- Moving table of a linear axis. Datum: underside, middle of the end face at the motor.
- Six guide blocks, 48 wide, at x = 52.5, 192.5, 332.5 and y = ±70; M6 on 35 × 35, grease port 34.5 from the middle along x. Grease must go in from +y with the load on.
- Gearbox plate, 119.9 × 180, slides ±5 in y about (80, -2.5); M6 on 94 × 148. A 57 mm pinion passes down through the table.
- M5 pairs: draw-screw block at (80 ± 36, 104); felt's plate below at (34.4 ± 6.5, -33.5).
- Load, 60 kg: six M8 on 140 × 175 about (262.5, 0), two 10 mm dowels at y = ±87.5.
- Flag: two M3, 20 apart, on the -y side at x = 262.5, z = 10.
- Bumpers, 18 across, hit both ends at y = ±60, z = -2, with 4350 N each.
- Thrust 2442 N. Half width up to 130. 300 a year.

The table, 385 × 222 × 20 without the lugs below it, is milled from thicker 6061-T6 plate. Aluminium keeps the moving mass low.

A recess 120 wide and 4 deep guides the gearbox plate and takes its thrust on the walls. The opening, 64 × 76, is longer across the travel, so the pinion can come down clear of the rack before it moves into mesh.

Underneath, a shoulder 3 high at each block of the +y rail sets the table square to its travel. The bumpers' centres lie below the underside, so lugs 9 deep at both ends meet all but a sliver of their tips.

Each block has its own 5 mm gallery from the +y side. The longest is 184 deep and has to be gun drilled. Blocks of a pair face opposite ways, so that their galleries pass each other. Nipples are sunk 3 into the side.

The M8 threads go right through. Blocks lie under the outer four, so the load's screws may enter 19 at most.

CAD program (build123d, mm):

```python
"""Carriage."""

import math
from build123d import *

CORNER = 5  # chamfer on the corners of the plates
LEAD_IN = 0.5  # chamfer on shaft ends and at the mouths of fits
PITCH = {3: 0.5, 4: 0.7, 5: 0.8, 6: 1, 8: 1.25}
CORE_D = {3: 2.5, 4: 3.3, 5: 4.2, 6: 5, 8: 6.8}
CLEAR_D = {3: 3.4, 4: 4.5, 5: 5.5, 6: 6.6, 8: 9}
SINK_D = {5: 9.5, 6: 11}
DRILL_POINT = 118
CARRIAGE_L, CARRIAGE_W, CARRIAGE_T = 385, 222, 20
DRIVE_X, DRIVE_Y = 80, -2.5  # axis of motor, gearbox and pinion, in the middle of the mesh setting
BLOCK_PITCH = 140
BLOCK_XS = [CARRIAGE_L / 2 + BLOCK_PITCH * k for k in (1, 0, -1)]
TABLE_X = (CARRIAGE_L + BLOCK_PITCH) / 2  # middle of the load's face
RECESS_W, RECESS_DEEP = 120, 4
OPENING_W, OPENING_L = 64, 76  # lets the pinion through
LOAD_PITCH_Y = 87.5  # six M8 on 140 x 175; blocks lie under the outer four, so the load's screws go in 19 at most
LOAD_DOWEL_D, LOAD_DOWEL_DEEP = 10, 12
BLOCK_SINK_DEEP = 7.5
DATUM_L, DATUM_W, DATUM_H = 50, 6, 3  # shoulders underneath, one for each block of the master rail
LUG_L, LUG_W, LUG_H = 9, 20, 9
BUMPER_Y = 60
RAIL_Y = 70
BLOCK_W = 48
BLOCK_HOLES = 35
BLOCK_PORT_X = 34.5
MODULE = 2
TEETH = 25
TOOTH_PITCH = 20 / 3  # along the rack
ADDENDUM = MODULE
LEAD = TEETH * TOOTH_PITCH
PITCH_R = LEAD / (2 * math.pi)
RACK_W = 24
RACK_BACK_Y = 45
FELT_TEETH = 18
FELT_R = FELT_TEETH * TOOTH_PITCH / (2 * math.pi)
AXLE_PLATE_REACH, AXLE_PLATE_PITCH = 30, 13  # its screws stand on the side away from the rack
GALLERY_Z, GALLERY_PAST, GALLERY_THREAD_DEEP, OUTLET_D = 8, 3, 7.5, 3
NIPPLE_SINK_D, NIPPLE_SINK_DEEP = 12, 3
PLATE_SLOT_X = 94
PLATE_SLOT_Y = 148
ADJUSTER_Y = 104
ADJUSTER_SCREW_PITCH = 72
FLAG_SCREW_PITCH = 20
FLAG_THREAD_DEEP = 8
AXIS_Y = RACK_BACK_Y - RACK_W + ADDENDUM - PITCH_R
AXLE_X, AXLE_Y = round(DRIVE_X - PITCH_R - FELT_R, 1), round(AXIS_Y, 1)
BLOCKS = [(x, side) for x in BLOCK_XS for side in (1, -1)]
LOW = (Align.CENTER, Align.CENTER, Align.MIN)
HIGH = (Align.CENTER, Align.CENTER, Align.MAX)


def row(middle, pitch, count):
    return [middle + pitch * (k - (count - 1) / 2) for k in range(count)]


def grid(x, y, pitch_x, pitch_y, count_x=2, count_y=2):
    return [(u, v) for u in row(x, pitch_x, count_x) for v in row(y, pitch_y, count_y)]


def facing(at, way):
    """A place whose z axis points out of a face."""
    return Plane(origin=at, z_dir=way).location


def rim(builder, radius, z):
    """The round edges of that radius at that height."""
    return builder.edges().filter_by(GeomType.CIRCLE).filter_by(lambda edge: abs(edge.radius - radius) + abs(edge.arc_center.Z - z) < 1e-3)


def block_screws(xs):
    return [at for x in xs for y in (RAIL_Y, -RAIL_Y) for at in grid(x, y, BLOCK_HOLES, BLOCK_HOLES)]


TABLE_SCREWS, RECESS_SCREWS = block_screws(BLOCK_XS[:2]), block_screws(BLOCK_XS[2:])
LOAD_THREADS = grid(TABLE_X, 0, BLOCK_PITCH, LOAD_PITCH_Y, 2, 3)
LOAD_DOWELS = [(TABLE_X, LOAD_PITCH_Y), (TABLE_X, -LOAD_PITCH_Y)]
PLATE_SCREWS = grid(DRIVE_X, DRIVE_Y, PLATE_SLOT_X, PLATE_SLOT_Y)
ADJUSTER_SCREWS = [(x, ADJUSTER_Y) for x in row(DRIVE_X, ADJUSTER_SCREW_PITCH, 2)]
FLAG_THREADS = [(x, -CARRIAGE_W / 2, CARRIAGE_T / 2) for x in row(TABLE_X, FLAG_SCREW_PITCH, 2)]
DATUM_Y = RAIL_Y - BLOCK_W / 2
LUGS = grid(CARRIAGE_L / 2, 0, CARRIAGE_L - LUG_L, 2 * BUMPER_Y)
GREASE_PORTS = [(x + side * BLOCK_PORT_X, side * RAIL_Y) for x, side in BLOCKS]  # the blocks of a pair face opposite ways, so that their galleries pass each other
GALLERIES = [((x, CARRIAGE_W / 2, GALLERY_Z), CARRIAGE_W / 2 - y + GALLERY_PAST) for x, y in GREASE_PORTS]  # mouth, depth
AXLE_PLATE_HOLES = [(x, -AXLE_PLATE_REACH) for x in row(0, AXLE_PLATE_PITCH, 2)]
AXLE_PLATE_SCREWS = [(AXLE_X + x, AXLE_Y + y) for x, y in AXLE_PLATE_HOLES]


def blind_hole(d, deep, tapped=False):
    """The room of a drilled hole below z = 0; under a thread the core hole goes three pitches further."""
    r, end = (CORE_D[d] / 2, deep + 3 * PITCH[d]) if tapped else (d / 2, deep)
    step = [(d / 2, -deep), (r, -deep)] if tapped else []
    with BuildPart() as hole:
        with BuildSketch(Plane.XZ):
            Polygon((0, -end - r / math.tan(math.radians(DRILL_POINT / 2))), (r, -end), *step[::-1], (d / 2, 0), (0, 0), align=None)
        revolve(axis=Axis.Z)
    return hole.part


dowel_hole = blind_hole(LOAD_DOWEL_D, LOAD_DOWEL_DEEP)
flag_thread = blind_hole(3, FLAG_THREAD_DEEP, tapped=True)
galleries = [(mouth, blind_hole(CORE_D[6], deep)) for mouth, deep in GALLERIES]
floor = CARRIAGE_T - RECESS_DEEP
with BuildPart() as carriage:
    Box(CARRIAGE_L, CARRIAGE_W, CARRIAGE_T, align=(Align.MIN, Align.CENTER, Align.MIN))
    chamfer(carriage.edges().filter_by(Axis.Z), CORNER)
    with Locations(*[(x, DATUM_Y - DATUM_W / 2) for x in BLOCK_XS]):  # these set the carriage square to its travel
        Box(DATUM_L, DATUM_W, DATUM_H, align=HIGH)
    with Locations(*LUGS):
        Box(LUG_L, LUG_W, LUG_H, align=HIGH)
    with Locations((DRIVE_X, 0, floor)):  # guides the adjusting plate
        Box(RECESS_W, CARRIAGE_W, RECESS_DEEP, align=LOW, mode=Mode.SUBTRACT)
    with BuildSketch():
        with Locations((DRIVE_X, DRIVE_Y)):
            SlotOverall(OPENING_L, OPENING_W, rotation=90)
    extrude(amount=floor, mode=Mode.SUBTRACT)
    with Locations(*[(x, y, CARRIAGE_T) for x, y in TABLE_SCREWS]):  # square block 25 table
        CounterBoreHole(CLEAR_D[6] / 2, SINK_D[6] / 2, BLOCK_SINK_DEEP)
    with Locations(*[(x, y, floor) for x, y in RECESS_SCREWS]):
        CounterBoreHole(CLEAR_D[6] / 2, SINK_D[6] / 2, BLOCK_SINK_DEEP)
    for mouth, gallery in galleries:  # tapped M6, for nipples DIN 3405
        with Locations(facing(mouth, (0, 1, 0))):
            add(gallery, mode=Mode.SUBTRACT)
            CounterBoreHole(6 / 2, NIPPLE_SINK_D / 2, NIPPLE_SINK_DEEP, NIPPLE_SINK_DEEP + GALLERY_THREAD_DEEP)
    with Locations(*GREASE_PORTS):
        Cylinder(OUTLET_D / 2, GALLERY_Z, align=LOW, mode=Mode.SUBTRACT)
    for d, places in ((8, LOAD_THREADS), (6, PLATE_SCREWS), (5, ADJUSTER_SCREWS + AXLE_PLATE_SCREWS)):  # tapped through
        with Locations(*places):
            Hole(d / 2)
    with Locations(*[(x, y, CARRIAGE_T) for x, y in LOAD_DOWELS]):
        add(dowel_hole, mode=Mode.SUBTRACT)
    chamfer(rim(carriage, LOAD_DOWEL_D / 2, CARRIAGE_T), LEAD_IN)
    with Locations(*[facing(at, (0, -1, 0)) for at in FLAG_THREADS]):
        add(flag_thread, mode=Mode.SUBTRACT)

result = carriage.part
```
